Design the housing that carries a gearbox's input shaft and joins the gear case to the motor adapter. Heights are from the motor face.

- Adapter: 60 bore, face at 33; four M5 on an 82 circle from 60°; 4 mm dowel on an 85 circle at 315°.
- Shaft seal 28 x 40 x 7, from 29 to 36, fitted from the motor side.
- Two bearings, 47 outside, 9 wide: from 37.61 and 48.61. The lower outer ring needs a shoulder.
- Bearing retainer, 66 across with a 1.5 pilot, on a 0.61 shim that lies on a face at 58.5; six M3 on a 56 circle.
- Steel gear case: seam at 70, spigot 77.95 x 5; four M4 x 40 on an 85 circle from 30°, needing 8 of thread in the steel. A 4 mm dowel at 135° goes in from the motor side after the gears mesh.

Thrust is 541 N either way, three times that in a stop. Mass matters. Make 1,500 a year.

With 541 N to carry, mass decides the material: 6061-T6, turned and anodised. The bearing seat is 46.99, so the housing is warmed to take the rings.

Bearing seat, retainer face and 78 register all open towards the gear case, and can be turned in one clamping. The seal's 40 bore opens the other way. A 38.5 shoulder between them holds the lower outer ring. A 70 bore around the retainer leaves 2 at each side.

The outside is 94. The M4 heads sink 5 into the motor side, which puts the tips of 40 mm screws at 78, 8 past the seam.

A 59.95 spigot centres the adapter and the register centres the gear case, so the dowels only clock the joints. The gear case's dowel comes up a 4.3 passage and has room in a 4.1 hole. The adapter's dowel is tight here.

The model, in FreeCAD:

```python
"""Short rear housing."""

import math
import FreeCAD as App
import Part
from FreeCAD import Vector

SHORT_REAR_TOP, LONG_REAR_TOP = 70, 64
BODY_D = 94
EDGE, LEAD_IN = 0.3, 0.5  # broken edges; chamfers of seats and spigots
SLIP = 0.05
LIGHT_PRESS = 0.01
INPUT_BEARING = (30, 47, 9, 4.76, 18)  # angular contact 71906 at 25 degrees, a pair on the input shaft
SHIM_T = 0.61  # each shim is picked and lapped to give its bearings 0.01 of preload, and one thickness is drawn
SEAL_LEAD_L = 1
REGISTER_D = 78
SPIGOT_L = 5
SPIGOT_ROOM = 0.5
JOINT_PCD = 85
JOINT_ANGLE = 30
JOINT_HOLE_D = 4.5
JOINT_HEAD_D, JOINT_HEAD_DEPTH = 7.4, 5
DOWEL_D = 4
DOWEL_DEPTH = 7
DOWEL_ANGLE = 135
DOWEL_PASSAGE_D = 4.3
DOWEL_SLIP_D = 4.1  # the spigot centres a joint and the dowel only clocks it, so the dowel is tight in one piece and has room in the other
REAR_FLOOR_Z = LONG_REAR_TOP - SPIGOT_L - SPIGOT_ROOM
COLLAR_T = 2
RETAINER_PILOT = 1.5
INPUT_SHOULDER_D = 38.5
RETAINER_PCD = 56
RETAINER_THREAD = 3
RETAINER_THREAD_DEPTH = 7.5
RETAINER_Z = REAR_FLOOR_Z + SHIM_T
INPUT_BEARING_TOP = RETAINER_Z - RETAINER_PILOT
COLLAR_TOP = INPUT_BEARING_TOP - INPUT_BEARING[2]
INPUT_BEARING_Z = COLLAR_TOP - COLLAR_T - INPUT_BEARING[2]
INPUT_SEAL, INPUT_SEAL_TOP = (28, 40, 7), 36
GREASE_ROOM_D = 70
ADAPTER_H = 33
ADAPTER_BORE_D, REAR_SPIGOT_L = 60, 5
ADAPTER_PCD, ADAPTER_ANGLE, ADAPTER_THREAD, ADAPTER_THREAD_DEPTH = 82, 60, 5, 10.5
COARSE = {3: 0.5, 4: 0.7, 5: 0.8, 6: 1}
REAM_STOCK, REAM_ROOM, DRILL_POINT = 0.2, 0.6, 0.3  # the point's height is this share of the diameter


def around(pcd, count, start=0):
    """Centres on a bolt circle."""
    angles = [math.radians(start + 360 * k / count) for k in range(count)]
    return [(pcd / 2 * math.cos(a), pcd / 2 * math.sin(a)) for a in angles]


JOINT_SCREWS = around(JOINT_PCD, 4, JOINT_ANGLE)
ADAPTER_SCREWS = around(ADAPTER_PCD, 4, ADAPTER_ANGLE)
RETAINER_SCREWS = around(RETAINER_PCD, 6)
DOWEL_AT, ADAPTER_DOWEL_AT = around(JOINT_PCD, 2, DOWEL_ANGLE)


def chamfered(corners):
    """The (radius, z) points of each corner of a closed outline; a corner is (diameter, z) or (diameter, z, chamfer)."""
    points = [Vector(d / 2, 0, z) for d, z, *_ in corners]
    result = []
    for k, (here, corner) in enumerate(zip(points, corners)):
        if corner[2:]:
            result += [here + (points[n % len(points)] - here).normalize() * corner[2] for n in (k - 1, k + 1)]
        else:
            result.append(here)
    return result


def half_section(outside, inside):
    """The face that a turned piece is revolved from; outside and inside both run from top to bottom."""
    points = chamfered(outside + inside[::-1])
    return Part.Face(Part.makePolygon(points + points[:1]))


def turned(outside, inside):
    return half_section(outside, inside).revolve(Vector(0, 0, 0), Vector(0, 0, 1), 360)


def seat_d(size):
    """A bearing's seat in a housing, in the middle of the fit M6."""
    return size[1] - LIGHT_PRESS


def blind_hole(d, depth, drill_d, drill_depth, mouth_d):
    """A hole down from z = 0: countersunk mouth, finished part, and the drill's end."""
    wall = [(mouth_d, 0), (d, (d - mouth_d) / 2), (d, -depth), (drill_d, -depth), (drill_d, -drill_depth)]
    return turned(wall, [(0, 0), (0, -drill_depth - DRILL_POINT * drill_d)])


def tapped_hole(size, depth):
    return blind_hole(size, depth, size - COARSE[size], depth + 2 * COARSE[size], size + 2 * EDGE)


def reamed_hole(d, depth):
    return blind_hole(d, depth, d - REAM_STOCK, depth + REAM_ROOM, d + 2 * EDGE)


def from_below(hole, x, y, z):
    """The hole turned over, so that it runs up from z."""
    return hole.transformed(App.Placement(Vector(x, y, z), App.Rotation(Vector(1, 0, 0), 180)).toMatrix())


def register(top, spigot_l):
    return [(REGISTER_D, top, LEAD_IN), (REGISTER_D, top - spigot_l - SPIGOT_ROOM)]


def rear_housing_outline(top):
    bottom, seat, mouth = ADAPTER_H - REAR_SPIGOT_L, seat_d(INPUT_BEARING), register(top, SPIGOT_L)
    outside = [(BODY_D, top, EDGE), (BODY_D, ADAPTER_H, EDGE), (ADAPTER_BORE_D - SLIP, ADAPTER_H), (ADAPTER_BORE_D - SLIP, bottom, LEAD_IN)]
    grease_room = [(GREASE_ROOM_D, mouth[-1][1], EDGE), (GREASE_ROOM_D, REAR_FLOOR_Z)] if top > LONG_REAR_TOP else []
    inside = [*mouth, *grease_room, (seat, REAR_FLOOR_Z, EDGE), (seat, INPUT_BEARING_Z), (INPUT_SHOULDER_D, INPUT_BEARING_Z), (INPUT_SHOULDER_D, INPUT_SEAL_TOP),
              (INPUT_SEAL[1], INPUT_SEAL_TOP), (INPUT_SEAL[1], bottom + SEAL_LEAD_L), (INPUT_SEAL[1] + 2 * EDGE, bottom)]
    return outside, inside


top = SHORT_REAR_TOP

part = turned(*rear_housing_outline(top))

holes = []
for x, y in JOINT_SCREWS:
    holes.append(Part.makeCylinder(JOINT_HOLE_D / 2, top - ADAPTER_H + 1, Vector(x, y, ADAPTER_H)))
    holes.append(Part.makeCylinder(JOINT_HEAD_D / 2, JOINT_HEAD_DEPTH, Vector(x, y, ADAPTER_H)))
for x, y in ADAPTER_SCREWS:
    holes.append(from_below(tapped_hole(ADAPTER_THREAD, ADAPTER_THREAD_DEPTH), x, y, ADAPTER_H))
for x, y in RETAINER_SCREWS:
    holes.append(tapped_hole(RETAINER_THREAD, RETAINER_THREAD_DEPTH).translated(Vector(x, y, REAR_FLOOR_Z)))
holes.append(from_below(reamed_hole(DOWEL_D, DOWEL_DEPTH), *ADAPTER_DOWEL_AT, ADAPTER_H))
holes.append(reamed_hole(DOWEL_SLIP_D, DOWEL_DEPTH).translated(Vector(*DOWEL_AT, top)))
# the dowel is driven in through here, once the sun is wound into mesh
holes.append(Part.makeCylinder(DOWEL_PASSAGE_D / 2, top - DOWEL_DEPTH, Vector(*DOWEL_AT, 0)))

for hole in holes:
    part = part.cut(hole)

result = part
Part.show(result)
```
